- Sets how hard a screwed ring clamps the outer rings of a spindle's bearing pair in a robot wrist.
- Datum: spindle axis, on the housing's front face.
- The bearings are 72 mm across and stand out of that face. The clamping ring is 86 mm across.
- Six M3 screws on a 78.5 mm circle pass through.
- With the clamping ring resting on the bearings, a gap stays between it and the housing: 0.53 mm nominal, different in each wrist because bearing widths vary. Each of the two bearings may be up to 0.25 mm under its width, so the gap can be as small as 0.03 mm.
- The filled gap must leave the bearings nipped by 0.02 to 0.06 mm.
- Static clamping only; dust outside.
- One fitted per robot, 1,000 a year.

The nip window is only 0.04 mm, and bearing widths vary by more than that. So the gap is measured on the bench, and a shim 0.02 to 0.06 mm thinner is picked from a set. For the nominal gap that is 0.5 mm, which leaves 0.03 mm.

The material is rolled stainless 304 shim sheet. It needs no plating, which would eat into the window. Near 0.5 mm it is stocked in steps of 0.05 mm or more, too coarse for a window of 0.04 mm. So the set holds 0.1, 0.2, 0.3, 0.4 and 0.5 mm, and also 0.025, 0.05 and 0.075 mm to lay with them, which gives steps of 0.025 mm up to 0.575 mm. Many wrists then take two shims instead of one, so up to 2,000 a year are fitted, not 1,000. With a gap under 0.045 mm even the thinnest shim would leave less than 0.02 mm, so none goes in: the bare gap, 0.03 mm or more, is then the nip. The laser cuts every thickness of the set to the same outline. Its burr would count as thickness, so the shims are deburred flat, and what goes into a wrist is measured with a micrometer first.

The bore is 72.4 mm, so the shim clears the bearing and can't be trapped under it. The outside is 85 mm, just inside the clamping ring's edge. Six 3.4 mm holes take the screws and leave 1.35 mm of metal toward the bore. That is thin, but the piece is only ever squeezed flat.

The model, in OpenSCAD:

```openscad
// Retainer shim. The spindle's axis is X, pointing out of the housing, whose front face lies at x = 188.47.

$fn = 192;

CLEAR_3 = 3.4;  // clearance hole for M3, ISO 273 medium

NOSE_FRONT = 190.5;
BEARING_OD = 72;
// the retainer seats on a shim, which is chosen 0.02 to 0.06 thinner than the gap that the outer rings leave
SHIM_T = 0.5;
RETAINER_NIP = 0.03;
RETAINER_SKIRT = 1.5;
NOSE_FACE = NOSE_FRONT - RETAINER_NIP - RETAINER_SKIRT - SHIM_T;
RETAINER_D = 86;
RETAINER_PCD = 78.5;
RETAINER_SCREWS = 6;
SHIM_R = RETAINER_D / 2 - 0.5;


// A bolt circle; start is the first hole's place, in pitches.
module ring(pcd, count, start = 0.5) {
    for (k = [0 : count - 1])
        rotate(360 * (k + start) / count)
            translate([pcd / 2, 0])
                children();
}


module retainer_shim() {
    linear_extrude(SHIM_T)
        difference() {
            circle(r = SHIM_R);
            ring(RETAINER_PCD, RETAINER_SCREWS)
                circle(d = CLEAR_3);
            circle(d = BEARING_OD + 0.4);
        }
}


translate([NOSE_FACE, 0, 0])
    rotate([90, 0, 90])
        retainer_shim();
```
